A pipette's plunger is pressed by a crossbar, which swings on two sheet-metal arms at 61 mm from their axis. The arms' inner faces stand 36 mm apart, each with a 3.4 mm hole. Only one arm is driven, so the bar must also carry the other along and hold the two parallel. It lands on a rounded plunger button 18 mm across, midway between the arms, and slides over it a little as it swings. The push is up to 32 N in normal work and 94 N if the servo stalls. A cover inside the swing ends at 56.5 mm from the axis. The bar is in plain sight and touched by gloved hands. One goes into each robot, 150 a year.

A plain round bar does the job, since it meets the button the same way at every angle. I turn it from stainless 303, which cuts freely and needs no plating where the button rubs.

It is 36 mm long. Its square-faced ends set the arms' distance, and screwed tight against them they keep the arms parallel. Each end has an M3 thread 8 mm deep.

A diameter of 7 mm leaves 2 mm of wall round the threads and 1 mm to the cover inside the swing. Strength does not decide it: the free arm can't hold against the push, so at worst the driven one takes it all. At stall that is 94 x 18 = 1692 N mm at the bar's driven end, where the thread leaves 32.5 mm³, and gives only 52 MPa; 303 yields at about 200. The ends are chamfered by 0.3 mm.

The model, in build123d:

```python
"""Thumb bar."""

from collections import namedtuple
from build123d import *

DOWN = (Align.CENTER, Align.CENTER, Align.MAX)
Z = Vector(0, 0, 1)
PITCH = {2: 0.4, 2.5: 0.45, 3: 0.5, 4: 0.7, 5: 0.8, 6: 1}
CLEARANCE = {2: 2.2, 2.5: 2.9, 3: 3.4, 4: 4.5, 5: 5.5, 6: 6.6}
COUNTERBORE = {2: 4.2, 2.5: 5, 3: 6, 4: 8}
SUNK_HEAD = 2.24  # ISO 10642, times the thread
Holes = namedtuple("Holes", "kind d up at depth sink", defaults=[0])
THUMB_BAR_D = 7
THUMB_TIP_Y = 18
THUMB_BAR_HOLES = [Holes("blind", 3, Z * side, [(0, 0, side * THUMB_TIP_Y)], 8) for side in (1, -1)]


def seats(row, inward=0.0):
    """Where the screws, pins or magnets of a row of holes sit, z pointing out of the hole."""
    return [Plane(Vector(at) - row.up * (row.sink + inward), z_dir=row.up).location for at in row.at]


def bore(*rows):
    """Cuts rows of holes into the piece that is being built."""
    for row in rows:
        d = CLEARANCE[row.d] if row.kind in ("clear", "countersunk", "counterbored") else row.d
        with Locations(*seats(row, -row.sink)):
            Cylinder(d / 2, row.depth, align=DOWN, mode=Mode.SUBTRACT)
            if row.kind == "blind":
                Cylinder((d - PITCH[d]) / 2, row.depth + 2 * PITCH[d], align=DOWN, mode=Mode.SUBTRACT)
            if row.kind == "counterbored":
                Cylinder(COUNTERBORE[row.d] / 2, row.sink, align=DOWN, mode=Mode.SUBTRACT)
            if row.kind == "countersunk":
                Cone(0, SUNK_HEAD * row.d / 2, SUNK_HEAD * row.d / 2, align=DOWN, mode=Mode.SUBTRACT)


with BuildPart() as bar:
    Cylinder(THUMB_BAR_D / 2, 2 * THUMB_TIP_Y)
    chamfer(bar.edges().filter_by(GeomType.CIRCLE), 0.3)
    bore(*THUMB_BAR_HOLES)

result = bar.part
```
